Between a drone's steel rotor shaft and its propeller we need an adapter. Heights are from the upper face of the shaft's collar, which is 3.4 mm across. Above it the shaft is 1.7 mm thick, knurled and 4 mm long. The propeller has a socket of 5.1 mm diameter with two flats 4.1 mm apart; its mouth is 3.6 mm up and its ceiling 8.6 mm up. One 1.7 × 5 mm screw passes through the 1.2 mm web above that ceiling and must find its thread in the adapter. The joint carries 6.5 mN m and 0.50 N of lift at 6,300 rpm. Owners change propellers after crashes, so the screw will be driven several times. The adapter itself stays on the shaft for life.

Torque and pull take separate paths here: two flats drive the propeller, and the screw only holds it down. At 6.5 mN m the flats' edges, 3 mm apart, carry about 2 N, which is easy for acetal. Moulding gives flats, bore and pilot hole without machining.

The adapter is 8.6 mm long, so the propeller's ceiling rests on its top face. The driving part is 5 mm in diameter and 4 mm across the flats, with 0.1 mm of play in the socket and a slight taper that finds it easily. Below it a collar of 6 mm stiffens the pressed end.

The shaft's bore is 1.62 mm, tight on the knurl, and 4.3 mm deep, so the adapter lands on the collar 0.3 mm before the shaft's tip could bottom. A 1.35 mm pilot hole comes down from the top to meet it. The screw bites 3.8 mm, with about 1.1 mm of plastic outside its thread at the flats.

CAD program (FreeCAD, mm):

```python
"""Propeller seat."""

import math
import FreeCAD as App
import Part
from FreeCAD import Vector

RIB_DRAFT = 0.6
BIG_PILOT = 1.35
TOWER_TOP = 3
BUSH_PROUD = 0.2
COLLAR_HEIGHT = 0.8
SHAFT_TOP = 8.2
END_FLOAT = 0.4
SEAT_DIAMETER, SEAT_FLATS, SEAT_COLLAR, SEAT_BORE, SEAT_SHOULDER, SEAT_TOP = 5, 4, 6, 1.62, 7.8, 12.8
JOURNAL_TO = TOWER_TOP + BUSH_PROUD + END_FLOAT / 2
SEAT_BOTTOM, SEAT_BORE_END = JOURNAL_TO + COLLAR_HEIGHT, SHAFT_TOP + 0.3


def tan(angle):
    return math.tan(math.radians(angle))


def two_flats(diameter, across, start, end, angle):
    """A round with two flats, laid at height start and drawn to height end; it narrows on the way."""
    inset = (end - start) * tan(angle)
    cone = Part.makeCone(diameter / 2, diameter / 2 - inset, end - start, Vector(0, 0, start))
    low, high = across / 2, across / 2 - inset
    corners = [(-low, start), (low, start), (high, end), (-high, end), (-low, start)]
    profile = Part.makePolygon([Vector(x, -diameter, z) for x, z in corners])
    return cone.common(Part.Face(profile).extrude(Vector(0, 2 * diameter, 0)))


def turned(*corners):
    """A solid of revolution about z through (radius, height) corners."""
    points = [Vector(r, 0, z) for r, z in corners]
    face = Part.Face(Part.makePolygon(points + points[:1]))
    return face.revolve(Vector(0, 0, 0), Vector(0, 0, 1), 360)


def pilot_hole(diameter, mouth, floor):
    """A blind hole for a thread-forming screw, with a lead-in."""
    lead = math.copysign(0.2, floor - mouth)
    return turned((0, mouth - lead), (diameter / 2 + 0.2, mouth - lead), (diameter / 2 + 0.2, mouth), (diameter / 2, mouth + lead), (diameter / 2, floor), (0, floor))


shoulder, top, depth = SEAT_SHOULDER - SEAT_BOTTOM, SEAT_TOP - SEAT_BOTTOM, SEAT_BORE_END - SEAT_BOTTOM
p = turned((0, 0), (SEAT_COLLAR / 2 - 1, 0), (SEAT_COLLAR / 2, 0.6), (SEAT_COLLAR / 2, 1.6), (SEAT_DIAMETER / 2 + 0.1, 2.2), (SEAT_DIAMETER / 2 + 0.05, shoulder - 0.3), (0, shoulder - 0.3))
p = p.fuse(two_flats(SEAT_DIAMETER, SEAT_FLATS, shoulder - 0.3, top, RIB_DRAFT)).removeSplitter()
p = p.makeChamfer(0.25, [e for e in p.Edges if e.CenterOfMass.z > top - 0.001])
p = p.cut(pilot_hole(SEAT_BORE, 0, depth))
p = p.cut(pilot_hole(BIG_PILOT, top, depth))

result = p.removeSplitter()
Part.show(result)
```
